- Visible push button on the lid of a pool cleaning robot; a thumb presses its rear half to open the latch.
- Datum: the latch's pivot axis, which runs across the robot. The button turns 15° about it, rear side down.
- It is screwed to a lever whose flat top lies 1.5 mm above the axis. Two 2.9 mm thread-forming screws come up through the lever, 34 mm apart and 11 mm behind the axis, and stand 6.5 mm proud.
- The opening in the lid is 67 mm wide. Its rear wall lies 25.6 mm behind the axis at the recess's floor, 11 mm below the axis, and leans back by 0.7°; its corners are 16 mm.
- Shut, the button continues the lid's surface, which passes these points on the centre line: 19 mm ahead and 8 below the axis; 12 ahead and 3 above; 6 behind and 22 above; 18 behind and 28 above.
- Thumb force about 10 N. Sun, chlorinated water.
- 40,000 a year.

The button is seen and lies in the sun, so it is moulded in ASA, with the polished cavity on the face. It is a curved plate 2.5 mm thick that follows the lid's surface, with no skirt.

It is 63 mm wide, which leaves 2 mm to each side of the opening. The rear needs much more. That edge stands up to 28 mm above the pivot, so a turn of 15° carries it back by about 6.5 mm. I end it 18.5 mm behind the axis at its foot. With the lean of both edges the gap at the top is 8 mm, so more than 1 mm remains when it is pressed.

Two bosses of 6 mm reach down some 20 mm from the face to the lever. They are cored up into the plate, so that no solid lump stands behind the visible side. The screws reach 6.5 mm into them; less the point of 2.3 mm, that is 4.2 mm of full thread, enough for a thumb's 10 N. Cores that stop at the plate's underside would still leave sink marks: with the draft the bosses' walls are 2.2 mm thick at the root, nearly 90% of the plate's 2.5 mm, and behind a polished face about 60% is the limit. So the plate's underside has a groove 0.75 mm deep and 1.5 mm wide round each root, and the cores go 0.75 mm into the plate; the thickest spot, ahead of and behind each core, where the walls meet the plate's slope of 27°, is then 2.6 mm instead of 3.1 mm, close to the plate's own 2.5 mm. The edges have 0.7° of draft, and the gate sits on the hidden rear edge.

The part in CadQuery (millimetres):

```python
"""Latch button, in the robot's coordinates: x across, front toward -y, z up. The pivot axis lies along x at y = -141, z = 243."""

import cadquery as cq

WALL = 2.5
DRAFT = 0.7
LEAST_DRAFT = 0.52
PILOT = {2.9: 2.3, 3.5: 2.8, 4.2: 3.3}
BOSS = {2.9: 6.0, 3.5: 7.2, 4.2: 8.4}
SKIN = [
    [(0, -214, 80), (51, -213, 80), (102, -210, 80), (148, -203, 80), (192, -191, 80), (194, -119, 80), (195, -19, 80), (195, 91, 80), (195, 165, 80), (176, 209, 80), (87, 210, 80), (0, 210, 80)],
    [(0, -210, 100), (51, -209, 100), (102, -204, 106), (146, -193, 118), (187, -177, 133), (191, -118, 143), (190, -19, 144), (190, 90, 144), (189, 159, 142), (166, 198, 136), (84, 199, 131), (0, 199, 131)],
    [(0, -202, 119), (51, -200, 119), (100, -195, 125), (137, -181, 139), (169, -164, 149), (173, -115, 157), (169, -19, 162), (166, 90, 166), (165, 150, 168), (147, 184, 168), (78, 187, 167), (0, 188, 167)],
    [(0, -214, 148), (51, -207, 148), (98, -189, 150), (129, -174, 151), (151, -154, 153), (152, -110, 161), (147, -20, 180), (141, 84, 199), (140, 137, 205), (128, 173, 205), (71, 176, 205), (0, 177, 205)],
    [(0, -192, 178), (49, -187, 178), (94, -177, 181), (123, -165, 183), (144, -147, 187), (145, -105, 191), (140, -20, 202), (135, 81, 221), (134, 130, 228), (123, 165, 231), (67, 168, 234), (0, 169, 235)],
    [(0, -167, 226), (45, -163, 224), (86, -150, 221), (116, -143, 221), (135, -127, 222), (136, -88, 229), (134, -15, 236), (132, 79, 245), (131, 126, 250), (120, 160, 256), (66, 163, 263), (0, 164, 265)],
    [(0, -141, 272), (42, -139, 270), (81, -131, 264), (103, -121, 258), (119, -104, 253), (122, -67, 254), (124, -3, 256), (125, 79, 261), (126, 126, 265), (118, 159, 273), (67, 162, 288), (0, 162, 292)],
]
CROWN_Z, CROWN_Y, CROWN_ACROSS, CROWN_ALONG = 289, 150, 27, 76  # the roof falls 1 mm over the last two
OUTLET_Y = 71
LATCH_Z = 243
LATCH_SCREWS = [(-17, -130), (17, -130)]
TAIL = 3
GROOVE_DEEP, GROOVE_WIDE = 0.75, 1.5  # round the bosses' roots, against sink marks


def blend(points, t):
    k = min(max(int(t), 0), len(points) - 4)
    f = t - k
    weights = ((1 - f) ** 3, 3 * f**3 - 6 * f * f + 4, -3 * f**3 + 3 * f * f + 3 * f + 1, f**3)
    return tuple(sum(w * p[i] for w, p in zip(weights, points[k:k + 4])) / 6 for i in range(3))


def skin_net():
    def crown(x, y):
        return CROWN_Z - (x / CROWN_ACROSS) ** 2 - ((y - CROWN_Y) / CROWN_ALONG) ** 2

    rings = list(SKIN)
    for size in (0.72, 0.42, 0.1):
        plan = [(x * size, OUTLET_Y + (y - OUTLET_Y) * size) for x, y, _ in SKIN[-1]]
        rings.append([(x, y, crown(x, y) if size > 0.1 else crown(0, OUTLET_Y)) for x, y in plan])
    rings = [[(-r[1][0], *r[1][1:]), *r, (-r[-2][0], *r[-2][1:])] for r in rings]
    past = [[tuple(2 * u - v for u, v in zip(p, q)) for p, q in zip(rings[a], rings[b])] for a, b in ((0, 1), (-1, -2))]
    return [past[0], *rings, past[1]]


def skin(depth):
    """The smooth outer body, less depth all round."""
    net = skin_net()

    def at(u, v):
        return cq.Vector(blend([blend(ring, u) for ring in net], v))

    def under(u, v):
        normal = (at(u + 0.01, v) - at(u - 0.01, v)).cross(at(u, v + 0.01) - at(u, v - 0.01)).normalized()
        return at(u, v) - normal * depth

    count, last, wires = 3 * (len(SKIN[0]) - 1), 3 * (len(SKIN) + 2), []
    for j in range(last + 1):
        ring = [under(i / 3, j / 3) for i in range(count + 1)]
        ring = [cq.Vector(p.x * (0 < i < count), p.y, at(0, j / 3).z - depth if j in (0, last) else p.z) for i, p in enumerate(ring)]
        ways = [cq.Vector(ring[1].x, 0, 0), cq.Vector(-ring[-2].x, 0, 0)]
        halves = (ring, [cq.Vector(-p.x, p.y, p.z) for p in ring[::-1]])
        wires.append(cq.Wire.assembleEdges([
            cq.Edge.makeSpline(h, tangents=w, parameters=list(range(count + 1)), scale=False)
            for h, w in zip(halves, (ways, ways[::-1]))
        ]))
    return cq.Workplane(obj=cq.Solid.makeLoft(wires))


top = LATCH_Z + TAIL / 2


def posts(d, draft):
    """Round posts at the latch screws, from the bosses' mouths up; they narrow by the draft."""
    return (
        cq.Workplane("XY", origin=(0, 0, top))
        .pushPoints(LATCH_SCREWS)
        .circle(d / 2)
        .extrude(290 - top, taper=draft)
    )


# Screw bosses, cored for thread-forming screws
bosses = posts(BOSS[2.9], -DRAFT).cut(posts(PILOT[2.9] + 0.1, LEAST_DRAFT))

# Grooves and deeper cores; the drafts of boss and groove take up 1 mm of this diameter on the way to the root
grooves = posts(BOSS[2.9] + 2 * GROOVE_WIDE + 1, DRAFT).intersect(skin(WALL - GROOVE_DEEP))

room = skin(WALL).union(grooves).cut(bosses)

result = (
    cq.Workplane("XY", origin=(0, 0, 235.5))
    .moveTo(-31.5, -170)
    .lineTo(31.5, -170)
    .lineTo(31.5, -137.5)
    .tangentArcPoint((16.5, -122.5), relative=False)
    .lineTo(-16.5, -122.5)
    .tangentArcPoint((-31.5, -137.5), relative=False)
    .close()
    .extrude(290 - 235.5, taper=DRAFT)
    .intersect(skin(0))
    .cut(room)
)
```
